A round battery, 75.6 mm across and 1.15 kg, lies in a tube of 76.6 mm bore and must not knock against the hard parts at its ends. Design the pad that goes at each end; one shape for both.

The gap at each end is 10 mm. At one end the pad bears on a ring from 60 to about 74 mm across, at the other on a flange face from 50 to 76 mm. The battery's plug passes through one pad: its grip is 30 mm wide and 14 mm high, centred 13.4 mm below the tube's axis. Allow for shocks of 5 g along the tube. It is dry inside. Two per vehicle make 20 a year.

Foam sheet 10 mm thick fills the gap, and a laser cuts the ring without a die, which suits 20 a year.

The outside is 76.4 mm, so the pad centres itself in the tube with 0.1 mm all round. The plug's farthest corner lies 25.3 mm from the axis; a 60 mm bore clears it by nearly 5 mm, however the pad is turned, and matches the inner edge of the narrower support.

That leaves a land 8.2 mm wide, 1,760 mm² in all. A 5 g shock is 56 N, which presses the foam with about 0.04 MPa on the narrower support.

CAD program (build123d, mm):

```python
"""Battery pad."""

from build123d import *

PACK = dict(od=88.9, stock_bore=76.2, bore=76.6, seat=78, length=298, lip=94, cap=6, way=64, ring=72, grooves=(15.5, 22), face_ring=67, circle=85, screws=4,
            spigot=27, recess=68, ledge=50, ledge_screws=28.5)
PAD_BORE = 60
BATTERY_PAD_T = 10


def outline(corners, plane=Plane.XY):
    """A sketch through corners (u, v), or (u, v, radius) where they are rounded."""
    points = [c[:2] for c in corners]
    if sum(a[0] * b[1] - a[1] * b[0] for a, b in zip(points, points[1:] + points[:1])) < 0:
        points.reverse()
    with BuildSketch(plane) as sketch:
        Polygon(*points, align=None)
        for u, v, radius in (c for c in corners if len(c) == 3):
            fillet(sketch.vertices().sort_by_distance((u, v, 0))[0], radius)
    return sketch.sketch


def turn(corners, mode=Mode.ADD):
    """Revolves corners (r, z) about z."""
    revolve(outline(corners, Plane.XZ), Axis.Z, mode=mode)


skin = [(PACK["bore"] / 2 - 0.1, 0), (PACK["bore"] / 2 - 0.1, BATTERY_PAD_T)]
bore = PAD_BORE

with BuildPart() as part:
    turn([(bore / 2, skin[0][1]), *skin, (bore / 2, skin[-1][1])])

result = part.part
```
